The last member of a rover's sampling arm hangs in the wrist and carries a two-finger gripper. Datum: the wrist axis (y) and the arm's middle plane; x forward, z up.

- Wrist fork: a slot 20 mm wide, cheeks ending at x 24, throat at x −42. It swings ±60°.
- Servo horn, 20 mm across, face at y −6.2, with M3 threads at z ±7. Opposite, a 15 mm pivot ends at y 8 and needs an M4 thread on the axis.
- Gripper servo: 23.5 × 8 × 16.8 mm, shaft 5.5 mm from one end, pointing down at (35, −6). Its lead, 1.6 mm thick, leaves the other end at z 13.5 and runs back through the tongue.
- Fingers, 9 mm thick, pivot at (35, ±6) with their tops at z 0. A plate below them, top at z −9.3, is screwed up into this part at (12.5, 3) and (35, 6).
- Loads: 0.2 kg at x 70; 3.1 N m from the wrist servo.
- 5 a year.

One printed PETG piece joins tongue, servo pocket and finger roof, which would be hard to mill. The tongue is 18 mm thick, 1 mm clear of each cheek, and rounded to 18 mm about the wrist so that it swings freely. Beyond the cheeks it widens to a 27 mm nose.

The gripper servo decides the inside. Set straight, its pocket would reach y −10.2 and break through the 9 mm half-width of the tongue. Turned by 18°, its tail swings to the middle and the pocket stays inside. It opens downward, so servo and fingers go in from below and the plate closes them in.

At the wrist, 3.1 N m over two screws 14 mm apart is 220 N each, borne by 5 mm of plastic: 15 MPa. The pivot's thread is a brass insert. Printed upright, the layers run along the tongue, the way it bends.

CAD program (FreeCAD, mm):

```python
"""Hand. x points forward and z up; AHEAD, BEHIND and RIGHT are the rover's names for -y, +y and -x, not the hand's."""

import math

import FreeCAD as App
import Part
from FreeCAD import Vector

SIDES = (-1, 1)
RIGHT = Vector(-1, 0, 0)
AHEAD = Vector(0, -1, 0)
BEHIND = Vector(0, 1, 0)
UP = Vector(0, 0, 1)
CLEAR = {2.2: 2.5, 2.9: 3.2, 3: 3.4, 4: 4.5, 5: 5.5, 6: 6.6, 8: 9}  # clearance hole for each screw
PILOT = {2.2: 1.75, 2.9: 2.3}  # pilot hole for each tapping screw
INSERT_D, INSERT_L = 5, 6  # heat-set insert M4 of the thin-walled kind, whose seat is 5 mm
ARM_BEARING = (15, 24, 5, 17.9)  # 6802
HORN_D = 20
HORN_FACE = 15.8
HORN_SCREW = 7
FORK_END = 24
FORK_HALF_W = 22
FORK_HALF_H = 18
TONGUE_W = 9
HORN_SCREW_SEAT = -1.2
BUSH_SINK = 1
HAND_TOP = 20
HAND_NOSE = 43
HAND_HALF = 13.5
PALM_SCREW_X = 12.5
FINGER_GAP = 0.3
FINGER_X = 35
FINGER_Y = 6
FINGER_T = 9
FINGER_ROOM = 27
GRIP_SERVO, GRIP_SERVO_AXIS, GRIP_SERVO_Z, GRIP_SERVO_TURN = (23.5, 8, 16.8), 5.5, 0.8, -18
GRIP_LEAD_SLOT = 2.4

XY = App.Rotation()
XZ = App.Rotation(Vector(1, 0, 0), 90)
YZ = App.Rotation(Vector(1, 1, 1), 120)


def outline(corners, half, plane=XY):
    """A polygon extruded by half to each side of its plane; a third number rounds that corner."""
    points = [Vector(c[0], c[1], -half) for c in corners]
    bends = []
    for i, corner in enumerate(corners):
        p = points[i]
        if len(corner) < 3:
            bends.append((p,))
            continue
        radius = corner[2]
        a = (points[i - 1] - p).normalize()
        b = (points[(i + 1) % len(points)] - p).normalize()
        angle = a.getAngle(b) / 2
        reach = radius / math.tan(angle)
        middle = p + (a + b).normalize() * (radius / math.sin(angle) - radius)
        bends.append((p + a * reach, middle, p + b * reach))
    edges = []
    for bend, following in zip(bends, bends[1:] + bends[:1]):
        if len(bend) == 3:
            edges.append(Part.Arc(*bend).toShape())
        edges.append(Part.LineSegment(bend[-1], following[0]).toShape())
    solid = Part.Face(Part.Wire(edges)).extrude(Vector(0, 0, 2 * half))
    return solid.transformed(App.Placement(Vector(), plane).toMatrix())


def bore(points, along, d, depth):
    return [Part.makeCylinder(d / 2, depth, Vector(*p), along) for p in points]


HORN_HOLES = [(0, s * HORN_SCREW) for s in SIDES]
BUSH_Y, PIVOT_INSERT_DEPTH = TONGUE_W - BUSH_SINK, INSERT_L + 3


def tongue_seats():
    """The horn's recess and screw holes on one side of a tongue; the bush's recess and insert on the other."""
    horn = HORN_FACE - FORK_HALF_W
    return (
        bore([(0, horn, 0)], AHEAD, HORN_D + 0.4, TONGUE_W)
        + bore([(0, horn, z) for _, z in HORN_HOLES], BEHIND, CLEAR[3], 2 * TONGUE_W)
        + bore([(0, HORN_SCREW_SEAT, z) for _, z in HORN_HOLES], BEHIND, 6, 2 * TONGUE_W)
        + bore([(0, BUSH_Y, 0)], BEHIND, ARM_BEARING[0] + 0.2, BUSH_SINK)
        + bore([(0, BUSH_Y, 0)], AHEAD, INSERT_D, PIVOT_INSERT_DEPTH)
    )


PALM_Z = -FINGER_T - FINGER_GAP
GRIP_SERVO_PLACE = App.Placement(
    Vector(FINGER_X, -FINGER_Y, GRIP_SERVO_Z),
    App.Rotation(Vector(0, 0, 1), GRIP_SERVO_TURN) * App.Rotation(Vector(1, 0, 0), 180),
)
PALM_SCREWS = [(PALM_SCREW_X, 3), (FINGER_X, FINGER_Y)]
HAND_WIRE_X, HAND_WIRE_Z = 18, 13.5


def hand_plan(start):
    half = [(start, TONGUE_W), (FORK_END + 2, TONGUE_W), (FINGER_X - 3, HAND_HALF), (HAND_NOSE, HAND_HALF, 3)]
    return half + [(x, -y, *r) for x, y, *r in half[::-1]]


def servo_pocket(x, z, length, width, depth):
    """A box centred on x and 0, from z on, in the grip servo's frame."""
    box = Part.makeBox(length, width, depth, Vector(x - length / 2, -width / 2, z))
    return box.transformed(GRIP_SERVO_PLACE.toMatrix())


def make_hand():
    length, width, height = GRIP_SERVO
    part = Part.makeCylinder(FORK_HALF_H, 2 * HAND_HALF, Vector(0, -HAND_HALF, 0), BEHIND)
    side = [
        (0, FORK_HALF_H),
        (16, HAND_TOP + 1, 30),
        (HAND_NOSE, HAND_TOP, 5),
        (HAND_NOSE, FINGER_GAP),
        (FINGER_ROOM, FINGER_GAP),
        (FINGER_ROOM, PALM_Z),
        (0, PALM_Z),
    ]
    part = part.fuse(outline(side, HAND_HALF, XZ)).removeSplitter()
    palm_x = PALM_SCREW_X - 4
    part = part.cut(Part.makeBox(
        HAND_NOSE - palm_x, 2 * HAND_HALF + 2, HAND_TOP + PALM_Z, Vector(palm_x, -HAND_HALF - 1, -HAND_TOP)
    )).removeSplitter()
    part = part.common(outline(hand_plan(-FORK_HALF_H - 1), HAND_TOP + 2)).removeSplitter()
    y, z = HAND_HALF, HAND_TOP + 1.2
    section = [(-y, -z, 4), (y, -z, 4), (y, z, 4), (-y, z, 4)]
    part = part.common(outline(section, HAND_NOSE + 1, YZ)).removeSplitter()

    cuts = tongue_seats()
    cuts.append(servo_pocket(GRIP_SERVO_AXIS - length / 2, -height, length + 0.4, width + 0.4, 2 * height))
    cuts.append(servo_pocket(
        GRIP_SERVO_AXIS - length, GRIP_SERVO_Z - HAND_WIRE_Z, 2 * GRIP_LEAD_SLOT, GRIP_LEAD_SLOT, 2 * height
    ))
    cuts += bore([(*PALM_SCREWS[0], PALM_Z)], UP, PILOT[2.2], 9)
    cuts += bore([(*PALM_SCREWS[1], FINGER_GAP)], UP, PILOT[2.2], 9)
    cuts += bore([(HAND_WIRE_X + 1, 0, HAND_WIRE_Z)], RIGHT, 4, 2 * FORK_HALF_H + 1)
    for tool in cuts:
        part = part.cut(tool)
    return part.removeSplitter()


result = make_hand()
Part.show(result)
```
